A robot's base joint is driven by a motor beside its axis. This gear takes the pinion's turn to the input of a hollow reducer on the axis. Heights are from the end face of that input, upward.

- Slow the motor 4 to 1. The pinion has 24 teeth, module 2.5, 20°, stands 150 mm off the axis, and its teeth reach from 20 to 46 mm.
- The input is a ring, 149.96 mm outside and 100 mm inside, with six M8 threads on a 130 mm circle, 18 mm deep. Centre the gear on its outside.
- The reducer's slower output face lies 5 mm below the datum and must not be touched.
- A tube, 90 mm across, passes through the middle.
- The room is 128 mm in radius up to 33 mm, wider above, with a ceiling at 56 mm.
- Peak torque 220 N m, 750 rpm, in oil.
- 1,000 a year.

A ratio of 4 to the 24-tooth pinion gives 96 teeth. The tip circle is 245 mm, which leaves 5.5 mm to the wall of the room.

At 220 N m the tooth force is 220 / 0.12 = 1,830 N. Over 24 mm of shared width that bends the root with about 70 MPa, which is low for case-hardened 16MnCr5. The hard case is there for wear at 9.4 m/s. The blank is turned from a ring, drilled, hobbed and hardened.

The teeth stand from 22 to 47 mm, level with the pinion. A hub 30 mm thick sits on the input, and from its edge, at 82 mm radius, an 8 mm web carries the rim. A recess 17 mm deep inside the rim takes the screw heads.

Underneath, a 3 mm lip with a 150 mm register slides over the input's outside with 0.04 mm of play. It is ground after hardening, so that the teeth run true, and clears the output by 2 mm. The 96 mm bore passes the tube with 3 mm all round. The flanks are lapped or ground after hardening, as they run fast.

CAD program (build123d, mm):

```python
"""Centre gear."""

import math
from functools import cache
from typing import NamedTuple
from build123d import *

LEAD = 0.5
PITCH = {3: 0.5, 4: 0.7, 5: 0.8, 6: 1, 8: 1.25, 10: 1.5, 12: 1.75, 16: 2, 20: 2.5}
TAP_DRILL = {3: 2.5, 4: 3.3, 5: 4.2, 6: 5, 8: 6.8, 10: 8.5, 12: 10.2, 16: 14, 20: 17.5}
CLEAR = {3: 3.4, 4: 4.5, 5: 5.5, 6: 6.6, 8: 9, 10: 11, 12: 13.5, 16: 17.5, 20: 22}
DRILL_POINT = 140


def top(z, x=0, y=0):
    return Plane((x, y, z), (1, 0, 0), (0, 0, 1))


def polar(r, angle):
    return r * math.cos(math.radians(angle)), r * math.sin(math.radians(angle))


def ring(circle, count):
    """A bolt circle that straddles its plane's X axis."""
    return tuple(polar(circle / 2, (k + 0.5) * 360 / count) for k in range(count))


def shifted(plane, x, y=0, z=0):
    return Plane(plane.from_local_coords((x, y, z)), plane.x_dir, plane.z_dir)


class Holes(NamedTuple):
    plane: Plane
    spots: tuple
    d: float
    depth: float
    through: bool = True
    point: float = DRILL_POINT


class Taps(NamedTuple):
    """Metric threads, coarse unless a fine pitch is given; blind ones are drilled three pitches deeper."""
    plane: Plane
    spots: tuple
    d: float
    depth: float
    through: bool = False
    fine: float = 0
    point: float = DRILL_POINT

    @property
    def pitch(self):
        return self.fine or PITCH[self.d]

    @property
    def core(self):
        return self.d - self.fine if self.fine else TAP_DRILL[self.d]


def trace(points):
    """Lines and arcs round an outline. A third number rounds that corner, or chamfers it if negative."""
    path = []
    for before, (x, y, *size), after in zip([points[-1], *points], points, [*points[1:], points[0]]):
        at = Vector(x, y)
        a, b = (Vector(*before[:2]) - at).normalized(), (Vector(*after[:2]) - at).normalized()
        half = math.radians(a.get_angle(b)) / 2
        if not size or not size[0]:
            path.append((at, None))
        elif size[0] < 0:
            path += [(at - a * size[0], None), (at - b * size[0], None)]
        else:
            leg, sag = size[0] / math.tan(half), size[0] / math.sin(half) - size[0]
            path += [(at + a * leg, None), (at + b * leg, at + (a + b).normalized() * sag)]
    return [(p, q, via) for (p, _), (q, via) in zip([path[-1], *path], path) if (q - p).length > 1e-6]


def anticlockwise(points):
    return list(points if sum(a[0] * b[1] - a[1] * b[0] for a, b in zip(points, [*points[1:], points[0]])) > 0 else points[::-1])


def outline(points):
    return Face(Wire([Edge.make_three_point_arc(p, via, q) if via else Edge.make_line(p, q) for p, q, via in trace(anticlockwise(points))]))


def spun(section, plane=Plane.XY):
    """A half section of (radius, height), revolved about the plane's axis."""
    return Solid.revolve(Plane.XZ * outline(section), 360, Axis.Z).moved(plane.location)


def turn(section, plane=Plane.XY, mode=Mode.ADD):
    add(spun(section, plane), mode=mode)


def drilled_depth(holes):
    return holes.depth + (3 * holes.pitch if isinstance(holes, Taps) and not holes.through else 0)


def drill(*patterns):
    tools = []
    for p in patterns:
        r, deep = (p.core if isinstance(p, Taps) else p.d) / 2, drilled_depth(p)
        tip = [(0, -deep)] if p.through else [(0, -deep - r / math.tan(math.radians(p.point / 2))), (r, -deep)]
        step = [(r, -p.depth)] if deep > p.depth else []
        section = list(dict.fromkeys([*tip, *step, (p.d / 2, -p.depth), (p.d / 2, 1), (0, 1)]))
        tools += [spun(section, shifted(p.plane, *spot)) for spot in p.spots]
    add(tools, mode=Mode.SUBTRACT)


def involute(m, teeth, backlash, root=1.25, tip=1):
    """One flank as (radius, half the tooth's angle), from root to tip."""
    pitch_r, pressure = m * teeth / 2, math.radians(20)
    base_r, inv = pitch_r * math.cos(pressure), lambda a: math.tan(a) - a
    low, high = max(base_r, pitch_r - root * m), pitch_r + tip * m
    half = (math.pi * m / 2 - backlash) / (2 * pitch_r) + inv(pressure)
    radii = [low + (high - low) * f for f in (0, 0.4, 1)]
    flank = [(r, math.degrees(half - inv(math.acos(base_r / r)))) for r in radii]
    return ([(pitch_r - root * m, flank[0][1])] if low > pitch_r - root * m + 0.01 else []) + flank


def toothed(m, teeth, backlash, root=1.25, tip=1):
    """A spur gear's outline, with a tooth on the X axis."""
    flank, step, edges = involute(m, teeth, backlash, root, tip), 360 / teeth, []
    for k in range(teeth):
        up, down = ([polar(r, k * step + side * a) for r, a in flank] for side in (-1, 1))
        edges += [Edge.make_line(*side[:2]) for side in (up, down) if len(flank) > 3]
        edges += [Edge.make_three_point_arc(*side[-3:]) for side in (up, down)]
        edges.append(Edge.make_three_point_arc(up[-1], polar(flank[-1][0], k * step), down[-1]))
        edges.append(Edge.make_three_point_arc(down[0], polar(flank[0][0], (k + 0.5) * step), polar(flank[0][0], (k + 1) * step - flank[0][1])))
    return Wire(edges)


class Teeth(NamedTuple):
    m: float
    count: int
    low: float
    high: float
    backlash: float = 0.1

    @property
    def tip(self):
        return self.m * (self.count + 2)

    @property
    def root(self):
        return self.m * (self.count - 2.5)


def hob(*sets):
    for t in sets:
        gaps = Face(Wire.make_circle(t.tip / 2 + 2), [toothed(t.m, t.count, t.backlash, tip=1.05)])
        add(Solid.extrude(gaps.moved(Pos(0, 0, t.low - 0.01)), (0, 0, t.high - t.low + 0.02)), mode=Mode.SUBTRACT)


class Reducer(NamedTuple):
    """A cycloidal unit with its own main bearings. Z = 0 is the case's mounting face, the output looks along +Z."""
    flange_d: float
    flange: float
    case_circle: float
    case_count: int
    case_m: int
    spigot: float
    back: float
    out_d: float
    out: float
    out_spots: tuple
    out_m: int
    hub_d: float
    ratio: float
    kg: float
    pin: float  # a dowel clocks the case, and one the output
    out_pin_r: float
    pin_side: int = 1

    @property
    def case_spots(self):
        return ring(self.case_circle, self.case_count)

    def spots_at(self, angle):
        """The two screws of the case that straddle an angle."""
        k = round(angle * self.case_count / 360)
        return tuple(self.case_spots[(k + side) % self.case_count] for side in (0, -1))

    @property
    def case_pin(self):
        return self.pin_side * self.case_circle / 2, 0

    @property
    def out_pin(self):
        return self.out_pin_r, 0

    @property
    def tail(self):
        return self.back + 2


A1_BOLTS = tuple(polar(154, pillar + step) for pillar in (0, 120, 240) for step in (-33, -11, 11, 33))
REDUCER = {  # one for each of the robot's joints; this gear sits on that of A1, the base joint
    "A1": Reducer(450, 25, 420, 16, 12, 390, 88, 344, 45, A1_BOLTS, 12, 150, 35, 78, 10, 154),
    "A2": Reducer(410, 17, 376, 32, 10, 340, 76, 290, 55, ring(168, 18), 16, 60, 171, 66, 10, 115),
    "A3": Reducer(280, 15, 258, 16, 10, 228, 56, 205, 51, ring(116, 12), 16, 50, 140, 26, 8, 82),
    "A4": Reducer(150, 12, 138, 12, 6, 124, 26, 112, 30, ring(84, 16), 6, 52, 87, 5.4, 5, 50),
    "A5": Reducer(150, 12, 138, 12, 6, 124, 18, 112, 28, ring(84, 16), 6, 26, 87, 4.9, 5, 32, -1),
    "A6": Reducer(120, 12, 108, 12, 5, 96, 18, 84, 32, ring(46, 12), 6, 26, 81, 3.2, 5, 12),
}
R1, R2, R3, R4, R5, R6 = REDUCER.values()
GEAR_TEETH = Teeth(2.5, 96, 22, 47)
GEAR_WEB = 30
GEAR_SPOTS = ring(130, 6)
CENTRE_GEAR = [(48, 0), (R1.hub_d / 2, 0), (R1.hub_d / 2, -3, -LEAD), (82, -3, -1), (82, GEAR_TEETH.low), (GEAR_TEETH.tip / 2, GEAR_TEETH.low, -1),
               (GEAR_TEETH.tip / 2, GEAR_TEETH.high, -1), (98, GEAR_TEETH.high, -1), (98, GEAR_WEB), (48, GEAR_WEB, -1)]
GEAR_HOLES = Holes(top(GEAR_WEB), GEAR_SPOTS, CLEAR[8], GEAR_WEB + 1)


@cache
def make_centre_gear():
    with BuildPart() as gear:
        turn(CENTRE_GEAR)
        hob(GEAR_TEETH)
        drill(GEAR_HOLES)
    return gear.part


result = make_centre_gear()
```
